An operator's console stands on a single post, and its floor ties the two together. From the post's axis and the floor's underside, the post ends in a flange 160 mm square with M8 threads at x, y = ±60 and a 50 mm hole in the middle, through which six leads of 6 to 8 mm rise. The side sheets' inner faces lie at x = ±226 and the front sheet's at y = -248; all are welded to the floor. A removable back cover lies against the plane y = 240 and is screwed on there at x = -200, 0 and 200, 17 mm up. A terminal strip needs M4 threads at x = ±70, y = 150. Someone may lean on the front edge with 300 N. We need 60 a year.

The lean decides the thickness. From the flange's edge to the front is 170 mm, and the flange holds only 160 mm of the floor's width, so 300 N gives 300 x 170 / (160 x 4² / 6) = 120 MPa in a 4 mm plate, even without help from the welded sides. That is about half the 235 MPa at which S235 yields. Mild steel S235 of 4 mm also holds M4 threads directly, so neither the terminal strip nor the cover needs nuts here.

The plate is laser-cut and bent once: its rear edge turns up by 28 mm. That lip stiffens the open side of the console and carries the three M4 threads for the cover at 17 mm.

Four 9 mm holes take the M8 screws into the flange. The leads come up through a 40 mm hole, which takes a snap-in bush so that the edge cannot chafe them. It is smaller than the flange's hole, so the leads touch only the bush.

The part in FreeCAD (millimetres):

```python
"""Console floor."""

import math

import FreeCAD as App
import Part
from FreeCAD import Vector

CLEAR = {3: 3.4, 4: 4.5, 5: 5.5, 6: 6.6, 8: 9, 10: 11, 12: 13.5, 16: 17.5}  # clearance holes, ISO 273
BUSH_HOLE = 40
CONSOLE_W = 456
SHEET_T = 2
FLOOR_T = 4
LIP = (-250, 62)
KNEE = (-100, 135)
CONSOLE_BACK = 240
CONSOLE_BOLTS = [(x, y) for x in (-60, 60) for y in (-60, 60)]
CONSOLE_SCREWS = [(x, z) for x in (-200, 0, 200) for z in (17, 493)]
STRIP_SCREWS = [(-70, 150), (70, 150)]  # terminal strip
X, Y, Z = Vector(1, 0, 0), Vector(0, 1, 0), Vector(0, 0, 1)


def both(size, middle=0):
    return middle - size / 2, middle + size / 2


def folded(start, back, top, thickness, radius, x):
    """The section of a bent sheet, in the plane at x: along the floor from start to back, then up to top."""
    outer = radius + thickness
    cy, cz = back - outer, outer  # centre of the bend
    c = math.sqrt(0.5)

    def at(y, z):
        return Vector(x, y, z)

    edges = [
        Part.LineSegment(at(start, 0), at(cy, 0)),
        Part.Arc(at(cy, 0), at(cy + outer * c, cz - outer * c), at(back, cz)),
        Part.LineSegment(at(back, cz), at(back, top)),
        Part.LineSegment(at(back, top), at(back - thickness, top)),
        Part.LineSegment(at(back - thickness, top), at(back - thickness, cz)),
        Part.Arc(at(back - thickness, cz), at(cy + radius * c, cz - radius * c), at(cy, thickness)),
        Part.LineSegment(at(cy, thickness), at(start, thickness)),
        Part.LineSegment(at(start, thickness), at(start, 0)),
    ]
    return Part.Face(Part.Wire([e.toShape() for e in edges]))


def holes(d, points, way, depth):
    """Holes that start at the points. A tapped hole is drawn at its thread's diameter."""
    return [Part.makeCylinder(d / 2, depth, Vector(*p), way) for p in points]


def at_z(points, z):
    return [(x, y, z) for x, y in points]


def at_y(points, y):
    return [(x, y, z) for x, z in points]


CONSOLE_IN = both(CONSOLE_W - 2 * SHEET_T)

section = folded(LIP[0] + SHEET_T, CONSOLE_BACK, 28, FLOOR_T, FLOOR_T, CONSOLE_IN[0])
floor = section.extrude(X * (CONSOLE_IN[1] - CONSOLE_IN[0]))
floor = floor.cut(
    holes(4, at_y([p for p in CONSOLE_SCREWS if p[1] < KNEE[1]], CONSOLE_BACK), -Y, FLOOR_T)
    + holes(BUSH_HOLE, [(0, 0, 0)], Z, FLOOR_T)
    + holes(CLEAR[8], at_z(CONSOLE_BOLTS, 0), Z, FLOOR_T)
    + holes(4, at_z(STRIP_SCREWS, 0), Z, FLOOR_T)
)

result = floor
Part.show(result)
```
